We need the left side rail of a folding deck chair's seat frame, 1,000 a year, for outdoor use. Datum: the main pivot; rearward and up are along and across the rail.

- Main pivot: the rail turns on an 8 mm pin, with a 14.5 x 3 mm head inside.
- Post pivot, 172 forward, 16 up: the rail holds an 8 mm sleeve, with a 14.5 x 2 mm head inside under a 3 mm plug.
- Two bars, 271 and 236.5 forward, 8 up: spigots 19.9 x 17 mm.
- Cross board, 638 rearward, 8 up: round-edged tenon 31.9 x 9.9 x 17 mm.
- Spigots and tenon are cross-drilled 6.1 mm, 8 mm from their shoulders, for 6 x 33 mm pegs.
- A 22 mm prop bar rests at 415, 478 or 541 rearward, 21.1 up, pushing rearward and down with up to 580 N.

The outer neighbours start 24 mm from the shoulders; washers take 2 mm. The foot, some 660 mm back, takes 300 N straight up from the floor; with the bar in the first rest the rail slopes 26° down to the rear, so this acts 220 mm from that rest, measured level. The front bar brings 560 N across the rail.

The rail must locate the bar, yet let it out when the back is lifted. I cut three open notches in the upper edge. Their R11.1 roots just clear the bar, the rear wall leans 10° over it, and a 22° ramp in front lets it climb out.

The notches are 18 mm deep, so the rail is 40 mm wide and keeps 22 mm below them. There, 300 N x 220 mm = 66 Nm gives 37 MPa; the front bar's load gives about as much at the main pivot. Oiled teak, which lasts outdoors, breaks at about 97. The thickness is 22 mm, which is what the washers leave.

The part is routed from planed strip on both faces, grain along its 980 mm. Sockets and mortise are 18 mm deep, 1 mm more than the tenons, for spare glue. Peg holes enter from the lower edge and meet the cross-drilled holes. The main pivot's hole is 8.2 mm for turning, the post's 8 mm to hold its sleeve. Counterbores sink both heads, and the edges are rounded for hands.

The model, in OpenSCAD:

```openscad
// Seat rail left. The origin is on the inner face and the rail's middle line, 8 mm above the main pivot.

$fn = 96;

THICK = 22;
SEAT_WIDE = 40;
EASE = 4;
NOTCH_EASE = 1.5;
GAP = 2;  // between the two members of a pivot
SEAT_OFFSET = 8;  // the main pivot lies below the rail's middle, the post's pivot above it
KNEE = -280;
KNEE_RAIL_AT = -271;  // the front one of the two bars under the cloth
POST_AT = -172;
FIRST_NOTCH = 415;
NOTCH_PITCH = 63;
NOTCH_COUNT = 3;
NOTCH_DEEP = 18;
// degrees: the bar rides up the ramp, and the wall hooks over it
NOTCH_RAMP = 22;
NOTCH_WALL = 100;
// the root just clears the bar
ROOT_R = 11.1;
TOOTH_R = 2;
REAR_BOARD_AT = 638;
HEEL = 660;
GLUE = 0.1;
KNEE_RAIL_D = 28;  // bears a sitter on the front edge
RAIL_GAP = 6.5;  // takes a loop of cloth, but no finger
RAIL_SOCKET = 20;
SOCKET_DEEP = 18;
MORTISE_LONG = 32;
MORTISE_WIDE = 10;
PEG_D = 6;
PEG_LONG = 33;
PEG_AT = 8;  // from the shoulder
PEG_HOLE = PEG_D + GLUE;
PIN_D = 8;
PIN_HOLE = 8.2;
HEAD_HOLE = 15;
HEAD_SUNK = 3;
PLAY = 0.2;  // under each head, set by the pin's length
SINK = HEAD_SUNK + PLAY;
SLEEVE_LONG = 38;
PLUG_SINK = 2 * THICK + GAP - HEAD_SUNK - SLEEVE_LONG;  // takes the sleeve nut's head and a flush teak plug
NOTCHES = [for (k = [0 : NOTCH_COUNT - 1]) FIRST_NOTCH + k * NOTCH_PITCH];
KNEE_RAILS = [KNEE_RAIL_AT, KNEE_RAIL_AT + KNEE_RAIL_D + RAIL_GAP];
SEAT_PEGS = concat(KNEE_RAILS, [REAR_BOARD_AT]);
BAR_Y = SEAT_WIDE / 2 - NOTCH_DEEP + ROOT_R;

ROOT_STEPS = 32;  // facets of the notch's root
EDGE_STEPS = 10;  // facets of each tooth tip and of each eased notch edge
EPS = 0.01;

function polar(start, length, angle) = start + length * [cos(angle), sin(angle)];

// The outline of a notch, grown by d into the wood.
function notch_outline(d) =
    let (
        bar = [0, BAR_Y],
        ramp_angle = -90 - NOTCH_RAMP,
        wall_angle = NOTCH_WALL - 90,
        ramp_foot = polar(bar, ROOT_R + d, ramp_angle),
        // the tip of each wall
        tip_y = SEAT_WIDE / 2 - TOOTH_R,
        tip_x = (ROOT_R + TOOTH_R - (tip_y - BAR_Y) * sin(wall_angle)) / cos(wall_angle),
        tip = [tip_x, tip_y]
    )
    concat(
        [polar(ramp_foot, NOTCH_PITCH - ROOT_R, 180 - NOTCH_RAMP)],
        [for (k = [0 : ROOT_STEPS])
            polar(bar, ROOT_R + d, ramp_angle + (wall_angle - ramp_angle) * k / ROOT_STEPS)],
        [for (k = [0 : EDGE_STEPS])
            polar(tip, TOOTH_R - d, 180 + wall_angle - (90 + wall_angle) * k / EDGE_STEPS)],
        [[tip_x, SEAT_WIDE / 2 + EASE]]
    );

// A notch that flares at both faces of the board, to round its edges.
module notch(radius = NOTCH_EASE) {
    // height and growth of each layer, upwards
    flare = [for (k = [0 : EDGE_STeps_count()])
        let (a = 90 * k / EDGE_STEPS) radius * [1 - cos(a), 1 - sin(a)]];
    layers = concat(
        [[-THICK - EPS, radius]],
        [for (k = [0 : EDGE_STEPS]) [-THICK + flare[k][0], flare[k][1]]],
        [for (k = [EDGE_STEPS : -1 : 0]) [-flare[k][0], flare[k][1]]],
        [[EPS, radius]]
    );
    n = len(notch_outline(0));
    top = (len(layers) - 1) * n;
    points = [for (l = layers) for (p = notch_outline(l[1])) [p[0], p[1], l[0]]];
    sides = [
        for (j = [0 : len(layers) - 2]) for (i = [0 : n - 1])
            let (
                a = j * n + i,
                b = j * n + (i + 1) % n
            )
            each [[a, a + n, b + n], [a, b + n, b]]
    ];
    polyhedron(
        points = points,
        faces = concat(
            [[for (i = [0 : n - 1]) i]],
            sides,
            [[for (i = [n - 1 : -1 : 0]) top + i]]
        ),
        convexity = 4
    );
}

function EDGE_STeps_count() = EDGE_STEPS;

// A board with rounded edges, below z = 0: that is the rail's inner face.
module eased_board(start, end, wide, radius = EASE) {
    hull()
        for (x = [start, end])
            translate([x, 0, -THICK])
                rotate_extrude()
                    hull() {
                        square([wide / 2 - radius, THICK]);
                        for (y = [radius, THICK - radius])
                            translate([wide / 2 - radius, y])
                                circle(r = radius);
                    }
}

// A blind hole, down from the inner face.
module socket(d, deep) {
    translate([0, 0, -deep])
        cylinder(d = d, h = deep + EPS);
}

module pivot_hole(d, head_d, sink) {
    socket(d, THICK + EPS);
    socket(head_d, sink);
}

module rail() {
    difference() {
        eased_board(KNEE, HEEL, SEAT_WIDE);

        for (x = NOTCHES)
            translate([x, 0, 0])
                notch();

        hull()
            for (side = [-1, 1])
                translate([REAR_BOARD_AT + side * (MORTISE_LONG - MORTISE_WIDE) / 2, 0, 0])
                    socket(MORTISE_WIDE, SOCKET_DEEP);

        for (x = KNEE_RAILS)
            translate([x, 0, 0])
                socket(RAIL_SOCKET, SOCKET_DEEP);

        translate([0, -SEAT_OFFSET, 0])
            pivot_hole(PIN_HOLE, HEAD_HOLE, SINK);

        translate([POST_AT, SEAT_OFFSET, 0])
            pivot_hole(PIN_D, HEAD_HOLE, PLUG_SINK);

        for (x = SEAT_PEGS)
            translate([x, -SEAT_WIDE / 2 - EPS, -PEG_AT])
                rotate([-90, 0, 0])
                    cylinder(d = PEG_HOLE, h = PEG_LONG + EPS);
    }
}

rail();
```
